We need 400 wheels a year for the two front casters of a vacuum pump that is rolled across workshop floors and over joints with a 3 mm step. The wheel runs on a sintered bronze bush, 20.05 mm outside and 20 mm long, which has to turn with it on a fixed axle whose centre is 40.5 mm above the floor, midway between two fork cheeks 21 mm apart. It carries 876 N, and a step adds a push of 357 N.

The axle's height sets the diameter at 81 mm. What remains to choose is the width and a material that stands up to the edges of floor joints.

The wheel is a plain ring turned from C45, which is harder than mild steel, and then blackened. Its 20 mm bore grips the 20.05 bush, so the sliding takes place between bronze and axle.

It is 18 mm wide. The 20 mm bush then stands 1 mm proud on each side, and its bronze ends touch the cheeks before the steel rim can. The rim keeps 1.5 mm from each cheek when centred.

Chamfers of 0.5 mm take the sharp edges off the tread and lead the bush into the bore. They leave 17 mm on the floor, which spreads the load to 876 / 17 = 52 N per mm.

The part in OpenSCAD (millimetres):

```openscad
// Front wheel.

$fn = 180;

WHEEL_D = 81;
BUSH_D = 20;
tread = 18;
edge = 0.5;  // chamfer on the rims and the bore

// A tube with all four of its round edges chamfered by c.
module tube(d, bore, h, c) {
    rotate_extrude()
        polygon([
            [bore / 2 + c, 0],
            [d / 2 - c, 0],
            [d / 2, c],
            [d / 2, h - c],
            [d / 2 - c, h],
            [bore / 2 + c, h],
            [bore / 2, h - c],
            [bore / 2, c]
        ]);
}

tube(WHEEL_D, BUSH_D, tread, edge);
```
